A cam in a lifting clamp needs its pivot. Measure from the outer face of the back side plate. The side plates have 16 mm bores from 0 to 10 mm and from 41 to 51 mm. Between them, centred at 25.5 mm, sits the cam, 14 mm thick with a 16 mm bore, and a loose washer on each side.

The cam loads the pivot with 21 kN at the rated load and twice that at proof, when nothing may bend for good. Play in the bores must stay under 0.5 mm. The pivot is pushed in from the back once the cam is lined up, and must then stay put for years of outdoor use with only grease. There is free room outside both plates. We build 4,000 clamps a year.

Bending decides this part. Each plate carries 10.5 kN, about 17 mm from where the cam loads the shaft. At 15.8 mm diameter that is 10.5 kN x 17 mm / 387 mm³ = 460 MPa, and 920 at proof. Mild steel would yield, and so would 42CrMo4 as usually supplied, quenched and tempered to a yield of 750 to 900 MPa. So I turn it from 42CrMo4, harden and temper it to 40 to 44 HRC, where it yields at about 1,100 MPa or more, and grind it. The ground size leaves 0.2 mm of play in the bores.

A head of 22 x 4 mm stops it at the back plate. The other end stands 10.5 mm out of the front plate and has a 5 mm cross hole for a spring pin, which needs no thread and can't work loose by turning. The hole is placed to leave 1.2 mm of end play.

Under the head, a relief 2 mm wide and 15.3 mm across lets the grinding wheel run out. It lies inside the back plate's bore, away from the greatest bending. A 1 mm chamfer leads the shaft through the washers and the cam.

The model, in CadQuery:

```python
"""Cam shaft. The head bears on z = 0, the shank points up."""

import cadquery as cq

GAP = 31
RIB_T = 10
SHAFT_D = 15.8
SHAFT_END = 10.5
SHAFT_EDGE = 1
SHAFT_HEAD_D, SHAFT_HEAD_H, RELIEF_D, RELIEF_W, SHAFT_PLAY = 22, 4, 15.3, 2, 1.2
PIN_D = 5
SHAFT_L = GAP + 2 * RIB_T + SHAFT_END
SHAFT_PIN_AT = GAP + 2 * RIB_T + SHAFT_PLAY + PIN_D / 2

shaft = (
    cq.Workplane("XY")
    .circle(SHAFT_HEAD_D / 2)
    .extrude(-SHAFT_HEAD_H)
    .faces(">Z")
    .workplane()
    .circle(RELIEF_D / 2)
    .extrude(RELIEF_W)
    .faces(">Z")
    .workplane()
    .circle(SHAFT_D / 2)
    .extrude(SHAFT_L - RELIEF_W)
    .faces("<Z or >Z")
    .edges()
    .chamfer(SHAFT_EDGE)
)
pin_hole = (
    cq.Workplane("YZ")
    .center(0, SHAFT_PIN_AT)
    .circle(PIN_D / 2)
    .extrude(SHAFT_D, both=True)
)

result = shaft.cut(pin_hole)
```
